- Keeps a motor's coils off its earthed iron core, over the front half of the core.
- Datum: core axis and mid-length.
- Core: nine teeth 3 mm wide, between a nine-sided yoke 13 mm from axis to flat and tooth tips whose inner flats lie at 26 mm. The core's end is at z 18. Neighbouring tips stand 2.4 mm apart, and the winding needle enters the slots there.
- A second insulator covers the other half and meets this one at z 0.
- Each coil has 210 turns of 0.315 mm wire and needs at least 10 mm along its tooth. Its head stands 4 mm high over the insulated end, with 1.2 mm corner chamfers.
- The winding needle needs a 2 mm lane between coils.
- 325 V, winding up to 130 °C, flame-retardant.
- Pushed on along the axis before winding, then buried in moulding compound.
- One per motor, 50,000 a year.

Thin walls, live wire and heat point to flame-retardant glass-filled PBT, injection moulded. The piece is a sleeve that lines yoke, teeth and tooth tips from z 0 to 18, with a 1.2 mm face over the core's end.

Covering only half the core keeps the sleeves short enough to mould and draw. Their inside tapers from a snug fit at the core's end to 0.19 mm clearance at the open edge, which also helps the piece on. The wall falls from 1.2 mm to about 0.8 mm there.

Linings of 1.2 mm at yoke and tip leave 10.6 mm of tooth for the coil. At the end, a guard on each side of every coil stops the turns from slipping off. The guards are 3 mm high, because the coil's chamfered edge reaches only 2.8 mm. The outer ones are 14 mm wide and leave about 4 mm between neighbours for the needle. Its narrowest way past the piece is the 2.5 mm between the linings of neighbouring tips, which is still wider than the 2 mm lane and the core's own 2.4 mm gap.

The part in CadQuery (millimetres):

```python
"""Slot insulator."""

from math import cos, pi, radians, sin, tan
import cadquery as cq

DRAFT = 0.6
LEAN = tan(radians(DRAFT))
TEETH = 9
STACK_L = 36
YOKE = 13
SHOE = 26
TOOTH = 3
LINER = 1.2
GUARD_H = 3


def star(grow, shoes=False):
    """Yoke and teeth, grown by the thickness of their insulation."""
    flat, half = YOKE + grow, TOOTH / 2 + grow
    if shoes:
        wide = 13 / 2 + grow
        side = [(flat, half), (SHOE - grow, half), (SHOE - grow, wide), (SHOE - LINER + grow, wide)]
    else:
        side = [(flat, half), (SHOE, half)]
    # one tooth, then the yoke's corner before the next
    tooth = [(x, -y) for x, y in side] + side[::-1] + [(flat, flat * tan(pi / TEETH))]
    turns = [2 * pi * i / TEETH for i in range(TEETH)]
    return [(x * cos(a) - y * sin(a), x * sin(a) + y * cos(a)) for a in turns for x, y in tooth]


def coil_guards():
    """Flanges inside and outside each coil's head."""
    guards = cq.Workplane("XY", origin=(0, 0, STACK_L / 2 + LINER))
    for inner, width in ((YOKE, 8), (SHOE - LINER, 14)):
        guards = guards.polarArray(inner, 0, 360, TEETH).box(
            LINER, width, GUARD_H, centered=(False, True, False)
        )
    return guards


def make_slot_insulator():
    """Lines half the length of the slots and covers one end of the stack."""
    end, slim = STACK_L / 2, STACK_L / 2 * LEAN
    stack = (
        cq.Workplane("XY")
        .polyline(star(slim)).close()
        .workplane(offset=end)
        .polyline(star(0)).close()
        .loft(ruled=True)
    )
    return (
        cq.Workplane("XY")
        .polyline(star(LINER - slim, shoes=True)).close()
        .workplane(offset=end + LINER)
        .polyline(star(LINER, shoes=True)).close()
        .loft(ruled=True)
        .cut(stack)
        .faces(">Z").workplane(origin=(0, 0, 0))
        .hole(2 * (YOKE - 0.5))
        .union(coil_guards())
    )


result = make_slot_insulator()
```
